This plate is the floor of a small indoor controller box, 66 x 84 mm outside, and bolts it to a flat rover chassis; we need 500 a year. From the box's centre (x across, y to the rear), 3 mm acrylic walls stand on it with tabs 10 mm long and 3 mm deep: side walls at x ±31.5, y ±28; front wall at y -40.5, x ±15; rear wall at y 40.5, x -15 and 20. M4 chassis bolts with 9 mm washers stand at (±36.5, ±45.5), each up to 0.3 mm off. Circuit boards are held by M3 countersunk screws from below, heads 5.6 mm across, at (-24.2, 18), (-19.1, -34.1) and (8.8, -34.1); each may pull upward with 90 N. Nothing may stand proud underneath, and the plate may cover 95 x 115 mm.

The walls are acrylic, so I cut this plate from 3 mm acrylic too, and solvent cement joins them. A laser cuts the outline and openings; the three screw holes are then drilled 3.4 mm and countersunk to 6 mm, which sinks the heads 0.2 mm.

The plate is 86 x 104 mm with 5 mm corners, 2 mm beyond the washers. Bolt holes are 6.8 mm on 72 x 90 mm. A bolt at its nominal place can still move about 0.7 mm outward, and its washer clears the box corner by 0.45 mm, so 0.3 mm of drilling error fits.

Wall slots are 10.3 x 3.3 mm, with 0.4 mm radius reliefs so that cracks don't start in the corners. The tabs end flush underneath. Above each screw's countersink 1.7 mm of straight bore remains: 90 N over 3.4π x 1.7 mm is 5 MPa in shear. The flange also has an 18 x 4.5 mm slot at front and rear.

The model, in build123d:

```python
"""Base."""

from build123d import *

SHEET = 3
INSIDE_W = 60
BOX_D = 84
TAB = 10
PLAY = 0.3  # of a tab in its slot
RELIEF_R = 0.4  # in the corners of closed slots, against cracks
FRONT_TABS = (-15, 15)
REAR_TABS = (-15, 20)  # uneven, so that the wall goes in one way only
SIDE_TABS = (-28, 28)
BOX_W = INSIDE_W + 2 * SHEET
FLANGE = 10
BASE_R = 5
BOLT_D = 6.8
BOLT_PITCH = (72, 90)
FLANGE_SLOT = (18, 4.5)
FLANGE_SLOT_PITCH = 95
SCREW_CLEAR = 3.4  # M3
COUNTERSINK_D = 6
UNO = (68.6, 53.4)
UNO_HOLES = ((14.0, 2.5), (66.1, 7.6), (66.1, 35.5), (15.3, 50.7))  # the last has no room for a screw head
UNO_REAR_Y = 32
STANDOFFS = [(y - UNO[1] / 2, UNO_REAR_Y - x) for x, y in UNO_HOLES[:3]]


def tab_slot(length):
    """The slot for a tab of that length, along x; the reliefs in its corners lie under the mating plate."""
    with BuildSketch() as slot:
        Rectangle(length + PLAY, SHEET + PLAY)
        with GridLocations(0, SHEET + PLAY - 2 * RELIEF_R, 1, 2):
            SlotCenterToCenter(length + PLAY, 2 * RELIEF_R)
    return slot.sketch


def make_base_blank():
    """The base as it leaves the laser."""
    slot = tab_slot(TAB)
    end_y, side_x = (BOX_D - SHEET) / 2, (BOX_W - SHEET) / 2
    with BuildPart() as blank:
        with BuildSketch():
            RectangleRounded(BOX_W + 2 * FLANGE, BOX_D + 2 * FLANGE, BASE_R)
            with GridLocations(*BOLT_PITCH, 2, 2):
                Circle(BOLT_D / 2, mode=Mode.SUBTRACT)
            with GridLocations(0, FLANGE_SLOT_PITCH, 1, 2):
                SlotOverall(*FLANGE_SLOT, mode=Mode.SUBTRACT)
            with Locations(*[(x, -end_y) for x in FRONT_TABS], *[(x, end_y) for x in REAR_TABS]):
                add(slot, mode=Mode.SUBTRACT)
            with Locations(*[(x, y) for x in (-side_x, side_x) for y in SIDE_TABS]):
                add(slot, rotation=90, mode=Mode.SUBTRACT)
        extrude(amount=SHEET)
    return blank.part


blank = make_base_blank()
with BuildPart() as base:
    add(blank)
    with Locations(*[Location((x, y, 0), (180, 0, 0)) for x, y in STANDOFFS]):
        CounterSinkHole(SCREW_CLEAR / 2, COUNTERSINK_D / 2, counter_sink_angle=90)

result = base.part
```
